Please design the cover that closes the underside of a small steering servo and takes heat from its circuit board. Datum: centre of the case's underside, z up, mm.

- The case above is 41 × 20 with 1.8 corners. Its locating lip, 39.8 × 18.8, ends at z 2.6. A sealing ring of 0.5 cord lies round the lip under a shoulder at z 3.85 and needs 20% squeeze.
- The board's underside is at z 2.7. Solder tails and two screw heads hang down to z 2.1, within x ±17 and, beyond x ±15.3, within y ±4.
- A soft heat pad, 12 × 14 × 2, sits at x −0.3 between board and cover and needs about 15% squeeze.
- Four M2 screws enter from below at (±18.2, ±7.95). Heads are 3.8 across and 1.3 high, with a 0.5 cord ring under each, also squeezed 20%. Nothing may project below z 0.

Splash water outside. 3,000 a year.

The cover has to conduct heat and clamp two kinds of seal, so it is aluminium 6061-T6, milled from both sides and anodised. At 3,000 a year a casting die would not spare the machining of the seal faces.

- The lip lands in a rebate at z 2.6 with 0.04 mm of play a side. The rim stops at z 3.45, which leaves 0.4 mm for the 0.5 mm cord.
- The floor is 1 mm thick. That leaves 1.7 mm for the 2 mm pad, a 15% squeeze, and 1.1 mm under the solder tails.
- Corner reliefs 1.5 mm high sink the 1.3 mm screw heads. They are open to the outside, so each hole has its own gland, 3.1 mm across and 0.4 mm deep, for the ring.
- The inner pocket is cross-shaped and passes between the reliefs, leaving walls of 0.8 mm beside them.

The part in CadQuery (millimetres):

```python
"""Bottom cover."""

import cadquery as cq

LENGTH = 41
WIDTH = 20
CORNER_R = 1.8
EDGE = 0.15  # broken edges
WALL_BOTTOM = 3.85
LIP_BOTTOM = 2.6
LIP_INSET, LIP_PLAY = 0.6, 0.04
SEAL_GAP = 0.4
SCREW_X = 18.2
SCREW_Y = 7.95
RELIEF_X, RELIEF_Y, RELIEF_HEIGHT = 16.2, 5.65, 1.5  # corner reliefs for the screw heads
RELIEF_SIDE, RELIEF_R = 5.8, 2
GLAND_D, GLAND_DEPTH, GLAND_HOLE = 3.1, 0.4, 2.1  # the ring's crest lies 0.2 outside the hole
ROOM_R = 1.6
BOARD_HALF = 8.6
BOARD_TAB_END = 19.2
FLOOR, FLOOR_WALL = 1, 0.8  # the bottom cover's floor, and its wall round the reliefs
CASE_SCREWS = [(x, y) for x in (-SCREW_X, SCREW_X) for y in (-SCREW_Y, SCREW_Y)]
BOTTOM_RIM = WALL_BOTTOM - SEAL_GAP


def rounded_block(length, width, radius, bottom, top):
    return (
        cq.Workplane("XY", origin=(0, 0, bottom))
        .box(length, width, top - bottom, centered=(True, True, False))
        .edges("|Z")
        .fillet(radius)
    )


def case_block(inset, bottom, top):
    return rounded_block(LENGTH - 2 * inset, WIDTH - 2 * inset, CORNER_R - inset, bottom, top)


wall = case_block(0, 0, BOTTOM_RIM)
rebate = case_block(LIP_INSET - LIP_PLAY, LIP_BOTTOM, BOTTOM_RIM)
floor = rounded_block(2 * (RELIEF_X - FLOOR_WALL), 2 * BOARD_HALF, ROOM_R, FLOOR, LIP_BOTTOM).union(
    rounded_block(2 * BOARD_TAB_END, 2 * (RELIEF_Y - FLOOR_WALL), ROOM_R, FLOOR, LIP_BOTTOM)
)
relief = rounded_block(RELIEF_SIDE, RELIEF_SIDE, RELIEF_R, 0, RELIEF_HEIGHT).val()
reliefs = (
    cq.Workplane("XY")
    .rarray(2 * RELIEF_X + RELIEF_SIDE, 2 * RELIEF_Y + RELIEF_SIDE, 2, 2)
    .eachpoint(lambda loc: relief.moved(loc))
)

cover = (
    wall.faces(">Z").edges().chamfer(EDGE)
    .cut(reliefs)
    .faces("<Z").edges().chamfer(EDGE)
    .cut(rebate)
    .cut(floor)
)

holes = cq.Workplane("XY").pushPoints(CASE_SCREWS).circle(GLAND_HOLE / 2).extrude(BOTTOM_RIM)
glands = cq.Workplane("XY").pushPoints(CASE_SCREWS).circle(GLAND_D / 2).extrude(RELIEF_HEIGHT + GLAND_DEPTH)

result = cover.cut(holes).cut(glands)
```
